- Carries one scissor arm on the side of an aluminium slider, in a lift stage. The arm swings through about 57°.
- Datum: the slider's end face, distances outward.
- Slider: a reamed 8 mm H7 hole, 13.5 deep. The stud must not turn in it while its nut is tightened.
- From 1 to 2.1 mm: a wave washer and a shim, which need a seat at 1 mm.
- From 2.1 to 12.6 mm: a loose spacer, bore 8.1.
- From 12.6 to 22.6 mm: the arm, with a reamed 8 mm hole.
- Outside the arm: a 0.5 mm shim and an M6 locknut 7 mm high, which must not squeeze the arm.
- Nothing may reach beyond 33 mm.
- Worst load: 700 N across the stud at the arm, if the platform is blocked.
- 480 a year, used indoors.

This is a cantilever. The arm's middle is 17.6 mm from the slider's face, so 700 N gives 12.3 N·m at the root. On an 8 mm section that is about 240 MPa, too close to yield for brass or aluminium. I turn it from C45.

The inner 13 mm is made 8.035 mm in diameter for a firm press fit, with a slim lead at its tip. The fit alone holds the stud while the nut is driven. A 12 mm collar, 1 mm thick, stops the pressing at the right depth and forms the washers' seat.

The journal is 7.985 mm, so the arm turns with 0.015 mm of play. It ends in a shoulder at 22.6 mm, level with the arm's outer face. The locknut tightens its shim against that shoulder and leaves the arm free. A relief groove lets the M6 thread finish cleanly. The thread ends 7.5 mm out, flush with the nut and inside the limit.

The part in build123d (millimetres):

```python
"""Long stud."""

from build123d import *

PIVOT_D = 8
PLAY = 0.015  # of a journal in its hole, H7/g6
LEAD_IN = 0.3
ARM_T = 10
WASHER_T = 0.5
WAVE_H = 0.6
INNER_Y = 39  # the spacer's inner face; each _Y is measured from the stage's middle
OUTER_Y = INNER_Y + ARM_T + WASHER_T  # the arm's inner face
SHOULDER_Y = OUTER_Y + ARM_T
SPRING_ROOM = WAVE_H + WASHER_T  # the wave washer and the shim that it pushes on
SEAT_Y = INNER_Y - SPRING_ROOM
STUD_DEPTH = 13
PRESS = 0.035
COLLAR_D = 12
COLLAR_T = 1
BOSS_Y = SEAT_Y - COLLAR_T  # the slider's end face, which is z = 0 of the stud
PIVOT_END = 7.5  # M6 beyond the shoulder, flush with its locknut
RELIEF_W, RELIEF_D, THREAD_LEAD = 1.5, 4.7, 0.7


def turned(profile):
    """A solid of revolution about z from (radius, z) corners."""
    with BuildPart() as body:
        with BuildSketch(Plane.XZ):
            Polygon(*profile, align=None)
        revolve(axis=Axis.Z)
    return body.part


def threaded_end(shoulder):
    """Corners of a journal's shoulder, thread relief and M6 end."""
    r, tip = (PIVOT_D - PLAY) / 2, shoulder + PIVOT_END
    return [(r, shoulder - LEAD_IN), (r - LEAD_IN, shoulder), (RELIEF_D / 2, shoulder), (RELIEF_D / 2, shoulder + RELIEF_W),
            (6 / 2, shoulder + RELIEF_W), (6 / 2, tip - THREAD_LEAD), (6 / 2 - THREAD_LEAD, tip), (0, tip)]


LONG_SHOULDER = SHOULDER_Y - BOSS_Y
STUD_SEAT = [((PIVOT_D + PRESS) / 2 - LEAD_IN, -STUD_DEPTH), ((PIVOT_D + PRESS) / 2, 2 * LEAD_IN - STUD_DEPTH), ((PIVOT_D + PRESS) / 2, 0), (COLLAR_D / 2, 0)]
shoulder = LONG_SHOULDER

result = turned([(0, -STUD_DEPTH), *STUD_SEAT, (COLLAR_D / 2, COLLAR_T), ((PIVOT_D - PLAY) / 2, COLLAR_T), *threaded_end(shoulder)])
```
